The spindle between gear wheel and propeller in a flying toy turns at 7,000 rpm with up to 4.5 mN·m, is pulled up by 0.31 N of lift, and takes landing blows of about 200 N from below. Heights count from the lower face of a loose thrust washer with a 1.6 mm bore: two bronze bushes, 1.5 mm bore, lie from 0.2 to 2.9 and from 11.3 to 14. The wheel's hub, 3 mm long with a 1.95 mm bore, occupies -0.6 to -3.6; the propeller's 1.4 mm bore runs from -7.4 down to its closed end at -12.9. A size 1.2 E-clip (DIN 6799) must hold the shaft in with 0.3 mm of end play, and the line has no time to adjust it; 200,000 a year.

At this number I cold-form it from 2 mm wire: closed dies extrude both ends to about 1.5 mm and head the collar, which wastes almost nothing and forms the collar in one piece with the shaft. Stainless steel 420 can be hardened, here to 50 HRC, for wear in the bushes.

The collar, 3 mm across and 0.6 thick, stops the wheel below and bears on the washer above. At 200 N its root sees 200 / (π × 1.46 × 0.6) = 73 MPa in shear, which is little for this steel. The distance from collar to clip groove sets the end play.

The journal is ground to 1.46 mm, 0.04 under the bushes. The wheel's seat stays at 2 mm and the propeller's end is 1.5, so the wheel passes over the end freely and a short cone leads it on. Both seats are knurled before hardening, to carry torque. The whole is 28.5 mm long.

The part in CadQuery (millimetres):

```python
"""Shaft. Knurled under propeller and main gear, hardened, and ground above them. Its collar stops the gear, sets the end play, and takes lift and landings to the thrust washer.

The solid stands on z = 0 with its propeller's end; the washer's lower face, the brief's zero, is at z = 12.9. SHAFT_BOTTOM, TUBE_TOP and the names in _Z count from the toy's foot, 17.4 below that face."""

import cadquery as cq

GEAR_H = 3
SHAFT_D, JOURNAL_D, SHAFT_L, SHAFT_BOTTOM, SHAFT_CHAMFER = 1.5, 1.46, 28.5, 4.5, 0.15
GEAR_SEAT_D, SHAFT_COLLAR_D, SHAFT_COLLAR_T = 2, 3, 0.6
CLIP_GROOVE_D = 1.2
CLIP_T = 0.3
BUSH_FLANGE_T = 0.4
WASHER_T = 0.2
END_PLAY = 0.3
PLATE_Z = 18
TUBE_TOP = 31
WASHER_Z = PLATE_Z - BUSH_FLANGE_T - WASHER_T
GEAR_Z = WASHER_Z - SHAFT_COLLAR_T - GEAR_H
CLIP_Z = TUBE_TOP + BUSH_FLANGE_T + END_PLAY
SEAT_FROM, COLLAR_FROM, JOURNAL_FROM = GEAR_Z - SHAFT_BOTTOM, GEAR_Z + GEAR_H - SHAFT_BOTTOM, WASHER_Z - SHAFT_BOTTOM
GROOVE_FROM, GROOVE_W = CLIP_Z - SHAFT_BOTTOM, CLIP_T + 0.05


def shaft_profile(journal):
    """Radius and height, from the propeller's end; a cone leads the main gear onto its seat."""
    end, seat, collar, top = SHAFT_D / 2, GEAR_SEAT_D / 2, SHAFT_COLLAR_D / 2, journal / 2
    return [(0, 0), (end - SHAFT_CHAMFER, 0), (end, SHAFT_CHAMFER), (end, SEAT_FROM - 2 * (seat - end)), (seat, SEAT_FROM), (seat, COLLAR_FROM), (collar, COLLAR_FROM), (collar, JOURNAL_FROM),
            (top, JOURNAL_FROM), (top, SHAFT_L - SHAFT_CHAMFER), (top - SHAFT_CHAMFER, SHAFT_L), (0, SHAFT_L)]


shaft = cq.Workplane("XZ").polyline(shaft_profile(JOURNAL_D)).close().revolve(360, (0, 0, 0), (0, 1, 0))
groove = cq.Workplane("XY").workplane(offset=GROOVE_FROM).circle(SHAFT_D).circle(CLIP_GROOVE_D / 2).extrude(GROOVE_W)

result = shaft.cut(groove)
```
